This lid closes a 672 x 347 mm shell with 33.5 mm corners on a stackable home battery, level with the shell's edge, and holds 5 kPa of gas until a relief valve opens. From its centre, x lengthways, twelve M4 screws at (±94, ±165), (±284, ±165) and (±327.5, ±120) mm enter nuts with heads 1.5 mm high on a foam-sealed ledge with a 592 x 314 mm opening, 4 mm below the lid's top, handle screws M6 pass at (±306, ±71), and a fire suppressor hangs from M4 screws at (±131, 114). Two studs are welded to its underside: M6 at (262, -95) for the lid's earth lead, and 5 mm at (282, 45) for a cable tie mount. A connector at (251, 71) reaches down through it, 32 x 76 mm, with 2.9 mm screws at ±16, ±43 mm from its centre; the next module stands flush on top except over two fields of 483 x 142 mm at (-35, ±85), where it leaves 5.5 mm, and 100,000 lids are needed a year.

Gas at 5 kPa pushes on the 592 x 314 mm inside the ledge with 930 N, and flat 1.5 mm sheet is limp over that area. Eight pressed beads stiffen it. They are 4 mm high, so the module above clears them by 1.5 mm. The two rear lines are broken, which leaves flat metal for the suppressor's screws.

I press it from DC01, with beads of 3 mm inside radius, two thicknesses. It measures 671 x 346 mm, 0.5 mm a side less than the shell.

Screw heads must lie flush, but a countersunk M4 head is about 2.5 mm deep and the sheet only 1.5 mm. So each M4 screw sits in a dimple 1 mm deep. At the edge the dimples stand on the 1.5 mm nut heads, which fixes the gap for the seal at 2.5 mm.

The connector's window is 34 x 78 mm, about 1 mm clear all round. Each bead takes up about 2.7 mm of sheet across its width, which can pull the edge and the holes out of place. So the outline, window and holes are cut after the beads and dimples are pressed, and the countersinks are cut last. The two studs are welded on while the steel is bare. It is then powder coated, with both studs and the earth lug's seat masked.

CAD program (CadQuery, mm):

```python
"""Lid."""

from math import radians, tan
import cadquery as cq

length = 675
width = 350
corner = 35
sheet = 1.5
draw_r = 3
m3_hole = 3.4
m6_hole = 6.6
lid_inset, screw_inset = 2, 10
lid_screws = [(x, s * (width / 2 - screw_inset)) for s in (-1, 1) for x in (-284, -94, 94, 284)]
lid_screws += [(s * (length / 2 - screw_inset), y) for s in (-1, 1) for y in (-120, 120)]
field_x, field_y = 131, 114
field_screws = [(-field_x, field_y), (field_x, field_y)]
sink_d, sink_hole, dimple = 9, 5.2, 1  # ISO 10642 M4, sunk in dimples that stand on the nuts
bead_w, bead_h, bead_r = 33, 4, 12
beads = [(-259, 199, y) for y in (-115, -54)]
beads += [(*span, y) for y in (45, 106) for span in ((-259, -150), (-106, 111), (156, 199))]
handle_x = 306
leg_y = 71
connector_at = (251, 71)
collar_screws = [(x, y) for x in (-16, 16) for y in (-43, 43)]
lid_window = ((34, 78), 9)


def grown(size, radius, by=0):
    return cq.Sketch().rect(size[0] + 2 * by, size[1] + 2 * by).vertices().fillet(radius + by)


handle_screws = [(x, y) for x in (-handle_x, handle_x) for y in (-leg_y, leg_y)]


def beaded(skin, inset):
    """All below the lid's underside (skin 0) or its top (skin = sheet)."""
    body = (
        cq.Workplane("XY", origin=(0, 0, -10))
        .placeSketch(grown((length, width), corner, -inset))
        .extrude(10 + skin)
    )
    by = bead_h + (skin - sheet) * tan(radians(22.5))
    for x0, x1, y in beads:
        bead = (
            cq.Workplane("XY", origin=((x0 + x1) / 2, y, skin))
            .placeSketch(grown((x1 - x0, bead_w), bead_r, by))
            .extrude(bead_h, taper=45)
        )
        body = body.union(bead)
    body = body.faces(">Z").edges().fillet(draw_r + skin)
    feet = cq.selectors.BoxSelector(
        (-300, -150, skin - 0.1), (300, 150, skin + 0.1), boundingbox=True
    )
    return body.edges(feet).fillet(draw_r + sheet - skin)


# the dimples' underside, one sheet away from the countersinks
dimple_r = sink_d / 2 + sheet * tan(radians(22.5))
sink = cq.Solid.makeCone(
    dimple_r, dimple_r - dimple, dimple, cq.Vector(0, 0, 0), cq.Vector(0, 0, -1)
)
dimples = (
    cq.Workplane("XY")
    .pushPoints(lid_screws + field_screws)
    .eachpoint(lambda loc: sink.moved(loc), True)
)

top, under = beaded(sheet, lid_inset), beaded(0, 0).cut(dimples)
window = (
    cq.Workplane("XY", origin=(*connector_at, 0))
    .placeSketch(grown(*lid_window))
    .extrude(sheet)
)

result = (
    top.cut(under)
    .cut(window)
    .copyWorkplane(cq.Workplane("XY", origin=(0, 0, sheet)))
    .pushPoints(handle_screws)
    .hole(m6_hole)
    .pushPoints([(connector_at[0] + x, connector_at[1] + y) for x, y in collar_screws])
    .hole(m3_hole)
    .pushPoints(lid_screws + field_screws)
    .cskHole(sink_hole, sink_d, 90, sheet + dimple)
)
```
